One worm closes both jaws of a gripper. Design it from the axis of its 2.5 mm cross pin, which fixes it in a hub.

The hub has a 7 mm bore with a 0.3 mm lead-in and ends 2.8 mm above the pin; that end face takes the thrust, the pin only torque. The hub is screwed to a servo's horn, whose boss comes within 3.2 mm of the pin's axis. Two bronze wheels stand on opposite sides, each 17 mm from the worm's axis, with their own axes 16.8 mm above the pin. They have 25 teeth of module 0.9, right-handed, shifted by 0.4 module, with 25.0 mm tips. One worm turn moves them one tooth.

The pair needs 17 N m, 25 at peak, and must stay shut without power. The other half of the robot turns past 34.8 mm above the pin. Greased, open to dust; 8 a year.

Centre distance and wheels fix the pitch diameter: 34 - 0.9 × (25 + 0.8) = 10.78 mm. A single start then has a lead angle of 4.8°, below the friction angle of greased bronze on polished steel, so the worm locks at rest.

The wheels touch the thread within 6.5 mm either side of their axes. I cut it from 6.8 to 25.8 mm above the pin, which covers that with margin after the bevelled ends, and stays 9 mm clear of the turning half.

17 N m at 11.25 mm is 1.5 kN of thrust. An 8.3 mm neck makes a shoulder on the hub's end; the 6.975 mm shank below it centres the worm and takes the pin.

But the hub passes the thrust, 2.2 kN at peak, to the servo's own bearing, which is made for some tens of newtons: as drawn, the worm overloads the servo many times over. Less grip is no way out: 50 N of thrust would leave the jaws 0.6 N m instead of 17 N m. No cure lies within the brief, which puts the thrust on a hub that is screwed to the horn. The worm needs a ball thrust bearing of its own in the frame, rated for 2.2 kN or more, and a sliding square in the hub instead of the pin, so that the servo gives only torque. When the jaws open, the thrust turns round and the square lets the worm slide, so it also needs a bronze stop in the frame at its free end, within the 9 mm there. Bearing and steel bridge take about 5 mm each, a collar on the worm for the bearing 2 mm and running room 1 mm. That is 13 mm, too much for the free end as well, so the 4 mm between hub and thread must grow to 13 mm. The lower gripper's tall hub can be 9 mm shorter. In the upper gripper the servo must move back by 9 mm, and so must the strut's seat close behind it; the jaws there must reach 9 mm further. All this changes the brief, so the choice is the lead engineer's: to make room for the bearing in this way, which I advise, or to close the jaws by another drive. Until that is settled, the program keeps to the brief, with the cross pin and the 4 mm, and no worm should be made from it.

It is turned from 42CrMo4, thread included, and cross-drilled. The thread is induction-hardened and polished, so the bronze wears first.

CAD program (CadQuery, mm):

```python
"""Gripper worm. Its shoulder hands the thrust to the hub, its cross pin only the torque."""

from math import pi, radians, tan
import cadquery as cq

SHAFT_X = 17
SHAFT_Z = 18
SLIP = 0.025
WHEEL_TEETH, WHEEL_SHIFT = 25, 0.4  # the worm wheels' profile shift, in modules, thickens their teeth at the root
GRIP_MODULE = 0.9
GRIP_WORM = 2 * SHAFT_X - GRIP_MODULE * (WHEEL_TEETH + 2 * WHEEL_SHIFT)  # the worm's pitch diameter
SHANK_D = 7
SHANK_END = 2.8
PIN_D = 2.5
PIN_Z = 34.8  # a gripper worm's cross pin, from the mid-plane
GRIP_THREAD = (6.8, 25.8)  # from the cross pin


def groove_width(module, height):
    """A worm's groove at a height over its pitch line."""
    return pi * module / 2 + 2 * height * tan(radians(20))


def worm_grooves(module, worm, span, middle):
    """One right-handed turn for each lead over the span; the groove passes +x at z = middle."""
    lead, low, high = pi * module, -1.25 * module, 1.2 * module
    section = [(worm / 2 + h, s * groove_width(module, h) / 2) for h, s in ((low, -1), (high, -1), (high, 1), (low, 1))]
    helix = cq.Wire.makeHelix(lead, lead, worm / 2)
    turn = cq.Workplane("XZ").polyline(section).close().sweep(helix, isFrenet=True)
    return [turn.translate((0, 0, middle + k * lead)) for k in range(-9, 9) if span[0] - 1.4 * lead < middle + k * lead < span[1] + 0.4 * lead]


SHAFT_CHAMFER = 0.4


def worm_blank(module, worm, span):
    """Root, crest and root again, over the thread's span."""
    top, root = worm / 2 + module, worm / 2 - 1.25 * module - 0.1
    return [(root, span[0]), (top, span[0] + 1), (top, span[1] - 1), (root, span[1])]


def journal(d, end, shoulder):
    """From a chamfered end to a shoulder."""
    inward = SHAFT_CHAMFER * (1 if shoulder > end else -1)
    return [(0, end), (d / 2 - SHAFT_CHAMFER, end), (d / 2, end + inward), (d / 2, shoulder)]


GRIP_MESH = PIN_Z - SHAFT_Z  # the wheel's axis, from the cross pin
GRIP_CREST = worm_blank(GRIP_MODULE, GRIP_WORM, GRIP_THREAD)
GRIP_BLANK = [*journal(SHANK_D - SLIP, -SHANK_END, SHANK_END), (GRIP_CREST[0][0], SHANK_END), *GRIP_CREST, (0, GRIP_THREAD[1])]

worm = cq.Workplane("XZ").polyline(GRIP_BLANK).close().revolve(360, (0, 0, 0), (0, 1, 0))
for groove in worm_grooves(GRIP_MODULE, GRIP_WORM, GRIP_THREAD, GRIP_MESH):
    worm = worm.cut(groove, clean=False)
worm = worm.cut(cq.Workplane("YZ").circle(PIN_D / 2).extrude(SHANK_D, both=True))

result = worm
```
